This is the body of a linear axis, 331 mm long between two end caps, and it carries a sliding table loaded with 1,850 N vertically or 1,500 N sideways; 1,500 are needed a year. Measured from the centre of the mounting face, it takes a guide rail 15 mm wide and 320 mm long at z 6, held by eight M3 screws 40 mm apart, and each cap by M4 screws at (±23.5, 21.5) and (±29, 5) and 3 mm dowels at (±11, 4.5). A carriage 37 mm wide runs inside up to z 39, its table's 27 mm neck passes out through the top, and a 36.5 mm steel cover strip lies at z 44.2 on magnets 2.5 × 1 mm at x ±16.8, while customers use M5 slot nuts below and at the sides and drop-in type 8 switches, all fitted with the caps in place.

One constant section with slots along its whole length calls for an extrusion, in 6063-T6, anodised. It is 67 mm wide and 44.5 mm high, with a 28.6 mm opening that leaves 0.8 mm on each side of the neck. The strip's bed is 37.1 mm wide and has a groove for each magnet.

An extruded floor isn't true enough for a rail. The die therefore leaves 0.5 mm at the seat, which is milled to z 6 and 15.1 mm wide, so that the rail lies against one edge. The rail screws bite in the 6 mm left below.

Slot-nut grooves are 11.5 mm wide inside and 6.35 mm deep, two underneath and one in each side. The floor over the lower ones is 3.15 mm thick. The shoulders lean in by 22° and carry two switch slots each. Bosses behind the side slots and the solid lower corners take the cap screws' 12 mm threads.

The part in CadQuery (millimetres):

```python
"""Profile. Extruded body, open at the top. Origin: the middle of its underside."""

import math
import cadquery as cq

STROKE = 100  # the table's working stroke
LENGTH = STROKE + 268
PITCH = {3: 0.5, 4: 0.7, 5: 0.8, 6: 1, 8: 1.25}
DRILL_POINT = 118
LEAD_IN = 0.3
GRIP = 0.02
DRIVE_CAP_T, END_CAP_T = 21, 16
CAP_SCREWS = [(side * x, z) for x, z in ((23.5, 21.5), (29, 5)) for side in (-1, 1)]
CAP_DOWELS = [(-11, 4.5), (11, 4.5)]
DOWEL_D = 3
DOWEL_DRILL_DEPTH = 5.5
PROFILE_L = LENGTH - DRIVE_CAP_T - END_CAP_T
PROFILE_W, PROFILE_H, PROFILE_TOP_W = 67, 44.5, 49
SHOULDER_Z, SHOULDER_LEAN = 25, 22
SENSOR_SLOTS = (8.5, 16.6)  # up the shoulder; for type 8 proximity switches
SENSOR_MOUTH, SENSOR_W, SENSOR_LIP, SENSOR_DEPTH = 5.3, 6.4, 1, 5
SIDE_SLOT_Z = 20  # slot 5, for M5 slot nuts
BASE_SLOT_X = 20  # two more underneath
SLOT_MOUTH, SLOT_W, SLOT_LIP, SLOT_FLANK, SLOT_DEPTH = 5.2, 11.5, 1.8, 3.8, 6.35
WALL = 1.8
PORT_BOSS_R, PORT_THREAD = 3.8, 12
OPENING_W, LIP_UNDER_Z = 28.6, 42.1
STRIP_Z, STRIP_BED_W = 44.2, 37.1
MAGNET_X = 16.8
MAGNET_T = 1
MAGNET_GROOVE_W = 2.8
FLOOR_Z, RAIL_Z, RAIL_SEAT_W, SEAT_STOCK = 9.5, 6, 15.1, 0.5  # the floor is 3.15 thick over the base slots
RAIL_W = 15
RAIL_PITCH = 40
RAIL_END = 20
RAIL_L = PROFILE_L - 11
RAIL_HOLES = [RAIL_END - RAIL_L / 2 + k * RAIL_PITCH for k in range(int((RAIL_L - 2 * RAIL_END) // RAIL_PITCH) + 1)]


def facing_motor(y):
    """The plane across the axis at y that looks toward -y, the motor's end; its sketch axes are x and z."""
    return cq.Plane((0, y, 0), (1, 0, 0), (0, -1, 0))


def facing_far(y):
    """The plane across the axis at y that looks toward +y, away from the motor; its sketch axes are -x and z."""
    return cq.Plane((0, y, 0), (-1, 0, 0), (0, 1, 0))


def both_sides(half):
    """Corners (x, z, radius) of a symmetric outline, from those of its right half."""
    return half + [(-x, z, r) for x, z, r in reversed(half)]


def rounded(plane, corners):
    """A closed outline on the plane, with corners (u, v, radius)."""
    outline = cq.Workplane(plane)
    for i, (u, v, r) in enumerate(corners):
        if r == 0:
            outline = outline.lineTo(u, v) if i else outline.moveTo(u, v)
            continue
        corner = cq.Vector(u, v)
        back = (cq.Vector(*corners[i - 1][:2]) - corner).normalized()
        ahead = (cq.Vector(*corners[(i + 1) % len(corners)][:2]) - corner).normalized()
        half_angle = back.getAngle(ahead) / 2
        reach = r / math.tan(half_angle)
        start, end = corner + back * reach, corner + ahead * reach
        middle = corner + (back + ahead).normalized() * (r / math.sin(half_angle) - r)
        outline = outline.lineTo(start.x, start.y) if i else outline.moveTo(start.x, start.y)
        outline = outline.threePointArc((middle.x, middle.y), (end.x, end.y))
    return outline.close()


def turned(*corners):
    """The solid that corners (radius, z) sweep about the z axis."""
    return cq.Workplane("XZ").polyline(corners).close().revolve(360, (0, 0, 0), (0, 1, 0))


def point_of(d):
    return d / 2 / math.tan(math.radians(DRILL_POINT / 2))


def pilot_depth(size, thread):
    """How deep a blind hole is drilled for a thread of that length."""
    return round(thread + 1.5 * PITCH[size] + 0.15, 1)


def drilled(d, depth, lead_in=0):
    """A blind hole below z = 0 that ends in the drill's point."""
    mouth = [(d / 2 + lead_in, 0), (d / 2, -lead_in)] if lead_in else [(d / 2, 0)]
    return turned((0, 0), *mouth, (d / 2, -depth), (0, -depth - point_of(d)))


def tapped(size, thread):
    """A blind metric thread below z = 0."""
    core, depth = size - PITCH[size], pilot_depth(size, thread)
    return turned((0, 0), (size / 2, 0), (size / 2, -thread), (core / 2, -thread), (core / 2, -depth), (0, -depth - point_of(core)))


def on_shoulder(up, inward, radius):
    """A corner so far up the profile's leaning shoulder, and so far inside it."""
    lean = math.radians(SHOULDER_LEAN)
    return (PROFILE_W / 2 - up * math.sin(lean) - inward * math.cos(lean), SHOULDER_Z + up * math.cos(lean) - inward * math.sin(lean), radius)


def profile_corners():
    side, lip = PROFILE_W / 2, 0.4
    flank = [(SLOT_MOUTH / 2, 0, lip), (SLOT_MOUTH / 2, SLOT_LIP, lip), (SLOT_W / 2, SLOT_LIP, lip), (SLOT_W / 2, SLOT_FLANK, 1), (SLOT_W / 2 - SLOT_DEPTH + SLOT_FLANK, SLOT_DEPTH, 1)]
    nut_slot = [(-a, deep, r) for a, deep, r in flank] + flank[::-1]
    flank = [(SENSOR_MOUTH / 2, 0, lip), (SENSOR_MOUTH / 2, SENSOR_LIP, 0.25), (SENSOR_W / 2, SENSOR_LIP, 0.25), (SENSOR_W / 2, SENSOR_DEPTH, 2.5)]
    sensor_slot = [(-a, deep, r) for a, deep, r in flank] + flank[::-1]
    lower, upper = ([on_shoulder(up + a, deep, r) for a, deep, r in sensor_slot] for up in SENSOR_SLOTS)
    port_x, port_z = CAP_SCREWS[1]
    behind_slot, under_slot, groove = side - SLOT_DEPTH - WALL, SIDE_SLOT_Z - SLOT_W / 2 - WALL, RAIL_W / 2 - SEAT_STOCK
    return both_sides([
        *[(BASE_SLOT_X + a, deep, r) for a, deep, r in nut_slot], (side, 0, 1),
        *[(side - deep, SIDE_SLOT_Z + a, r) for a, deep, r in nut_slot], (side, SHOULDER_Z, 1),
        *lower, *upper, on_shoulder(SENSOR_SLOTS[1] + SENSOR_MOUTH / 2 + 1, 0, 0.6), (PROFILE_TOP_W / 2, PROFILE_H, 0.6),
        (STRIP_BED_W / 2, PROFILE_H, 0), (STRIP_BED_W / 2, STRIP_Z, 0),
        (MAGNET_X + MAGNET_GROOVE_W / 2, STRIP_Z, 0), (MAGNET_X + MAGNET_GROOVE_W / 2, STRIP_Z - MAGNET_T, 0),
        (MAGNET_X - MAGNET_GROOVE_W / 2, STRIP_Z - MAGNET_T, 0), (MAGNET_X - MAGNET_GROOVE_W / 2, STRIP_Z, 0),
        (OPENING_W / 2, STRIP_Z, lip), (OPENING_W / 2, LIP_UNDER_Z, lip), (MAGNET_X - 0.5, LIP_UNDER_Z, 1),
        on_shoulder(SENSOR_SLOTS[1], SENSOR_DEPTH + WALL, 3), on_shoulder(SENSOR_SLOTS[0] - 5, SENSOR_DEPTH + WALL, 1),
        (port_x - PORT_BOSS_R, port_z + PORT_BOSS_R, 3.5), (port_x - PORT_BOSS_R, port_z - PORT_BOSS_R, 3.5), (behind_slot - 0.7, port_z - PORT_BOSS_R, 1),
        (side - SLOT_FLANK - 0.7, under_slot, 1.5), (side - SLOT_FLANK - 0.7, FLOOR_Z, 1.5),
        (groove, FLOOR_Z, lip), (groove, RAIL_Z + SEAT_STOCK, lip),
    ])


port, dowel = tapped(4, PORT_THREAD), drilled(DOWEL_D - GRIP, DOWEL_DRILL_DEPTH, LEAD_IN)
body = rounded(facing_far(-PROFILE_L / 2), profile_corners()).extrude(PROFILE_L)

# the rail lies against the seat's left edge
seat = cq.Workplane("XY", origin=(-RAIL_W / 2, 0, RAIL_Z)).box(RAIL_SEAT_W, PROFILE_L, FLOOR_Z - RAIL_Z, centered=(False, True, False))
body = body.cut(seat)
body = body.cut(cq.Workplane("XY").pushPoints([(0, y) for y in RAIL_HOLES]).circle(3 / 2).extrude(RAIL_Z))

for end in (facing_motor(-PROFILE_L / 2), facing_far(PROFILE_L / 2)):
    body = body.cut(cq.Workplane(end).pushPoints(CAP_SCREWS).eachpoint(lambda loc: port.val().moved(loc), True))
    body = body.cut(cq.Workplane(end).pushPoints(CAP_DOWELS).eachpoint(lambda loc: dowel.val().moved(loc), True))

result = body
```
